We need a cover for the sensor board under a small indoor quadcopter, 100 a year. It protects the board from dust and fingers while the sensors look at the floor.

Take the centre of the board's underside as datum, nose to -y. The board is 42 x 42 mm with its corners cut by 11.7 mm. Four M2 screws at (±12.75, ±12.75) come from below and clamp cover and board together to posts above.

Keep these open, in mm: flow camera at (0, 0), 8 across; rangefinder at (0, -13), 7 x 5; infrared lamps at (±10, 0), 4 across; a button at (0, 12), pressed with a pin. Parts hang up to 2 mm below the board.

The floor is 26 mm away, and comes 10 mm nearer in a hard landing. Beyond its own weight and the screws' clamping it carries nothing.

With hardly any load, the cover can be a shallow tray: a 0.8 mm floor and 1.5 mm walls, 3 mm high in all. That leaves 2.2 mm for the parts under the board, and 23 mm to the floor.

Laser-sintered PA12 suits so small a run and needs no mould. The plan is a 43 mm octagon, 0.5 mm beyond the board all round, so the board's edge is not the first thing to be knocked.

Bosses of 6.4 mm stand round the screws up to the board, so that clamping does not bend the thin floor. The heads sink 0.9 mm, with 2.1 mm of nylon left under them.

Each sensor gets its own opening, a little larger than asked: 9 mm for the flow camera, 8 x 6 mm for the rangefinder and 5 mm for each lamp. The button has a 2.5 mm hole, which takes a pin but not a finger.

The part in build123d (millimetres):

```python
"""Belly cover. z = 0 is its underside, 3 mm below the datum; the board lies on it at z = 3."""

from build123d import *

UP = (Align.CENTER, Align.CENTER, Align.MIN)
M2_CLEAR = 2.4
HEAD_CLEAR = 4.3
POST_D = 6.4
STACK = 25.5  # the usual 25.5 x 25.5 M2 board pattern
COVER_T = 3
COVER_FLOOR = 0.8
COVER_SEAT = 0.9
BELLY = 43
BELLY_CORNER = 12
FLOW_AT, FLOW_HOLE, RANGE_AT, RANGE_HOLE, LAMP_AT, LAMP_HOLE = (0, 0), 9, (0, -13), (8, 6), [(10, 0), (-10, 0)], 5
BOOT_AT, BOOT_HOLE = (0, 12), 2.5


def corners(x, y):
    return [(x, y), (-x, y), (-x, -y), (x, -y)]


def octagon(width, length, corner):
    with BuildSketch() as shape:
        Rectangle(width, length)
        chamfer(shape.vertices(), corner)
    return shape.sketch


STACK_HOLES = corners(STACK / 2, STACK / 2)

with BuildPart() as cover:
    with BuildSketch():
        add(octagon(BELLY, BELLY, BELLY_CORNER))
    extrude(amount=COVER_T)
    with BuildSketch(Plane.XY.offset(COVER_FLOOR)):
        add(octagon(BELLY - 3, BELLY - 3, BELLY_CORNER - 0.9))
        with Locations(*STACK_HOLES):
            Circle(POST_D / 2, mode=Mode.SUBTRACT)
    extrude(amount=COVER_T, mode=Mode.SUBTRACT)
    with Locations(*STACK_HOLES):
        Cylinder(HEAD_CLEAR / 2, COVER_SEAT, align=UP, mode=Mode.SUBTRACT)
    with BuildSketch():  # windows for the flow camera, the rangefinder, the lamps and the boot button
        with Locations(*STACK_HOLES):
            Circle(M2_CLEAR / 2)
        with Locations(FLOW_AT):
            Circle(FLOW_HOLE / 2)
        with Locations(RANGE_AT):
            RectangleRounded(*RANGE_HOLE, 1)
        with Locations(*LAMP_AT):
            Circle(LAMP_HOLE / 2)
        with Locations(BOOT_AT):
            Circle(BOOT_HOLE / 2)
    extrude(amount=COVER_T, mode=Mode.SUBTRACT)

result = cover.part
```
